- Carries a walking robot's left leg: joins the hip roll drive's case to the hip pitch drive's output.
- Datum: roll axis is y (front is −y), x outward, z up.
- Roll drive: 96 mm drum, fitted from behind. Its mounting face is at y −36, with an 80 mm spigot, six M4 on 88 mm (one straight down) and two 4 mm dowels on 88, 105° either side of down, ending at y −40.5. A 24 mm wide plug leaves its underside at the rear.
- Pitch output: face at x 67, axis at y 0, z −18; 28 mm pilot, six M6 on 48 mm, 5 mm dowel 24 mm behind the axis.
- Yoke in front: 9 mm plate, rear face at y −44, radius 38.5 below the axis. Its equally thick, 14 mm wide lug, at radius 30 to 53, lies 125° clockwise from +x seen from the front, and must stop the leg just past 20° inward.
- Stay behind: from y 40.
- Peaks: 170 Nm roll, 200 Nm pitch, 672 N weight.
- Hall dust. 50 a year.

Two drives at right angles have to be joined in the 19 mm between the roll drum and the pitch output, and both torques peak near 200 Nm. I mill the saddle from one block of 7075 and anodise it, so no bolted corner has to carry them.

The front wall is 5 mm. With 2.2 mm button heads it fills 7.2 of the 8 mm in front of the drive's face. Each dowel reaches 4.5 mm into the wall and brings 170 / 0.044 / 2 = 1.93 kN, which presses there with 1,930 / (4 × 4.5) = 107 MPa.

Behind the wall the body wraps only the drum's outer side, from x 14, so the plug stays free. The bore is 97 mm, for 0.5 mm of air all round. The M6 heads sink from the drum's side and leave 4 mm of metal under them, so the pitch output is bolted on before the roll drive goes in.

The rear corners are cut back round the pitch flange. Of the two lugs on the front, the lower one meets the yoke's after about 23° of inward roll.

CAD program (CadQuery, mm):

```python
"""Left hip saddle."""

import math
import cadquery as cq

ROLL_X = 67
LEG_X = 149
HIP_DROP = 18
CLEAR = {4: 4.5, 6: 6.6}
COUNTERBORE = {6: 11}
TIGHT = 0.02
LEAD = 0.5

# hip roll unit
HIP_OUTER = 96
HIP_CIRCLE = 88  # bolt circle of the case and mounting screws
HIP_COUNT = 6  # screws in each ring
HIP_PLATE = 5  # the wall that it is mounted on
HIP_NOSE = 8  # output face ahead of the mounting face
HIP_RACE_OUTER = 80
HIP_CASE_DOWEL = 4  # two of them take the reducer's torque to the link

# hip pitch unit
LEG_COUNT = 6
LEG_PILOT = 28
LEG_OUT_CIRCLE = 48
LEG_DOWEL = 5
LEG_OUT_SEAT = 4  # metal under the heads of the output screws

ROLL_Y = -44
THIGH_OUT = -15  # output faces of the hip pitch and knee units, from the leg's middle plane

front = ROLL_Y + HIP_NOSE - HIP_PLATE
face = ROLL_Y + HIP_NOSE
pad = LEG_X + THIGH_OUT - ROLL_X
back = 40  # rough length, before the back is rounded to y = 38
reach = 53  # depth of the holes behind the pad


def polar(radius, degrees):
    return radius * math.cos(math.radians(degrees)), radius * math.sin(math.radians(degrees))


def profile(start, end):
    """The outline drawn tight round the roll unit and the pad, extruded along y."""
    radius, low, high = 54, -HIP_DROP - 38, -HIP_DROP + 38
    lower = math.degrees(math.atan2(low, pad) - math.acos(radius / math.hypot(pad, low)))
    upper = math.degrees(math.atan2(high, pad) + math.acos(radius / math.hypot(pad, high)))
    return (
        cq.Workplane("XZ", origin=(0, start, 0))
        .moveTo(pad, low)
        .lineTo(pad, high)
        .lineTo(*polar(radius, upper))
        .threePointArc(polar(radius, (upper + lower + 360) / 2), polar(radius, lower))
        .close()
        .extrude(start - end)
    )


def make_left_hip_saddle():
    """Holds the roll unit by its front, wraps its outer half, and is bolted to the hip pitch output."""
    # front plate, with the roll unit's H7 bore and its lead-in
    plate = (
        profile(front, face)
        .cut(cq.Workplane("XZ", origin=(0, face, 0)).circle(HIP_RACE_OUTER / 2).extrude(HIP_PLATE + 1))
        .faces(">Y")
        .edges(cq.selectors.RadiusNthSelector(0))
        .chamfer(LEAD)
    )

    # outer half, hollowed for the roll unit
    wrap = (
        profile(face, back)
        .intersect(
            cq.Workplane("XZ", origin=(0, face, 0))
            .center((14 + pad) / 2, 0)
            .rect(pad - 14, 120)
            .extrude(face - back)
        )
        .cut(cq.Workplane("XZ", origin=(0, face, 0)).circle((HIP_OUTER + 1) / 2).extrude(face - back))
    )

    # H7 pilot bore for the hip pitch output
    output = cq.Plane(origin=(pad, 0, -HIP_DROP), xDir=(0, 1, 0), normal=(-1, 0, 0))
    wrap = (
        wrap.cut(cq.Workplane(output).circle(LEG_PILOT / 2).extrude(reach))
        .faces(">X")
        .edges("%CIRCLE")
        .chamfer(LEAD)
    )

    # back corners, cut away round the pitch output
    half = math.sqrt(38**2 - 26**2)
    corners = (
        cq.Workplane("YZ")
        .moveTo(26, -60)
        .lineTo(26, -HIP_DROP - half)
        .threePointArc((38, -HIP_DROP), (26, -HIP_DROP + half))
        .lineTo(26, 60)
        .lineTo(back + 2, 60)
        .lineTo(back + 2, -60)
        .close()
        .extrude(pad)
        .edges("|X")
        .filter(lambda e: abs(e.Center().z) < 59)
        .fillet(6.5)
    )
    saddle = plate.union(wrap.cut(corners))

    # stops on the front
    for angle in (-45, -85):
        stop = (
            cq.Workplane("XZ", origin=(0, front, 0))
            .transformed(rotate=(0, 0, angle))
            .center(50.5, 0)
            .rect(5, 16)
            .extrude(6)
            .edges("|Y")
            .fillet(2)
        )
        saddle = saddle.union(stop)

    # screw and dowel holes for the roll unit
    mount = cq.Plane(origin=(0, face, 0), xDir=(0, 0, -1), normal=(0, -1, 0))
    saddle = saddle.cut(
        cq.Workplane(mount)
        .polarArray(HIP_CIRCLE / 2, 0, 360, HIP_COUNT)
        .circle(CLEAR[4] / 2)
        .extrude(HIP_PLATE + 1)
    ).cut(
        cq.Workplane(mount)
        .pushPoints([polar(HIP_CIRCLE / 2, way * (90 + 90 / HIP_COUNT)) for way in (1, -1)])
        .circle((HIP_CASE_DOWEL + TIGHT) / 2)
        .extrude(HIP_PLATE + 1)
    )

    # dowel hole and counterbored screw holes for the pitch output
    return (
        saddle.cut(
            cq.Workplane(output)
            .center(LEG_OUT_CIRCLE / 2, 0)
            .circle((LEG_DOWEL + TIGHT) / 2)
            .extrude(reach)
        )
        .cut(
            cq.Workplane(output)
            .polarArray(LEG_OUT_CIRCLE / 2, 180 / LEG_COUNT, 360, LEG_COUNT)
            .circle(CLEAR[6] / 2)
            .extrude(LEG_OUT_SEAT)
        )
        .cut(
            cq.Workplane(output)
            .workplane(offset=LEG_OUT_SEAT)
            .polarArray(LEG_OUT_CIRCLE / 2, 180 / LEG_COUNT, 360, LEG_COUNT)
            .circle(COUNTERBORE[6] / 2)
            .extrude(reach - LEG_OUT_SEAT)
        )
    )


result = make_left_hip_saddle()
```
